- A permanent pivot pin used in two places in a switch mechanism, so 6,000 a year.
- Place 1, safety link: the link is 3 mm thick with a 6.2 mm hole and turns on the pin. The pin is fixed in a 3 mm steel flange. A spring washer lies against the flange's other face, so nothing may stand out there. Side load 500 N. The pin's outer end sits in a notch with room for 11 mm across.
- Place 2, toggle spring: two 1.5 mm guide plates lie face to face on the pin, one with a 6.2 mm hole, the other with a 6.8 mm fork. The pin is fixed in a 3 mm steel lever. Side load 384 N.
- In both places the moving plates must stay free after fixing, and must not come off.
- Greased on the lever; indoor.

Both places ask for a free pivot on 3 mm of moving plate, fixed in 3 mm of steel, so one shouldered rivet serves both. It is cold headed from C10C, which lets the tail be set without cracking, and zinc plated.

The bearing part is 6 mm in diameter and 3.4 mm long. Its shoulder sits on the fixed plate, so setting the tail cannot pinch the moving ones; they keep about 0.4 mm of play. The 9 mm head overlaps the 6.2 mm hole by 1.4 mm all round and fits the notch.

The tail is 4 mm in diameter, which leaves a 1 mm shoulder round it. At 500 N its shear stress is 500 / 12.6 = 40 MPa. The link pushes up to 1.9 mm out from the flange, so the tail bends too: 500 × 1.9 / 6.3 = 151 MPa if the shoulder gave no help, still under the 180 MPa or so at which even soft C10C yields. Its last millimetre spreads to 6 mm in a 90° countersink and finishes flush, since the spring washer lies across it on the hub. Before setting, the tail is plain and about 3.7 mm long, enough to fill its 4.1 mm hole and the countersink.

The part in CadQuery (millimetres):

```python
"""Flush rivet."""

import cadquery as cq

PLATE = 3  # the fixed plate, and the moving plates together
PLAY = 0.2
PIN_D, PIN_HEAD, PIN_HEAD_H, PIN_TAIL = 6, 9, 2, 4
SINK = 0.25
SHOULDER = PLATE + 2 * PLAY

# A pin on its shoulder at z = 0, drawn with its tail already set flush in the plate.
result = (
    cq.Workplane("XZ")
    .moveTo(0, -PLATE)
    .lineTo(PIN_TAIL * (0.5 + SINK), -PLATE)
    .lineTo(PIN_TAIL / 2, PIN_TAIL * SINK - PLATE)
    .lineTo(PIN_TAIL / 2, 0)
    .lineTo(PIN_D / 2, 0)
    .lineTo(PIN_D / 2, SHOULDER)
    .lineTo(PIN_HEAD / 2, SHOULDER)
    .lineTo(PIN_HEAD / 2, SHOULDER + PIN_HEAD_H)
    .lineTo(0, SHOULDER + PIN_HEAD_H)
    .close()
    .revolve(360, (0, 0, 0), (0, 1, 0))
)
```
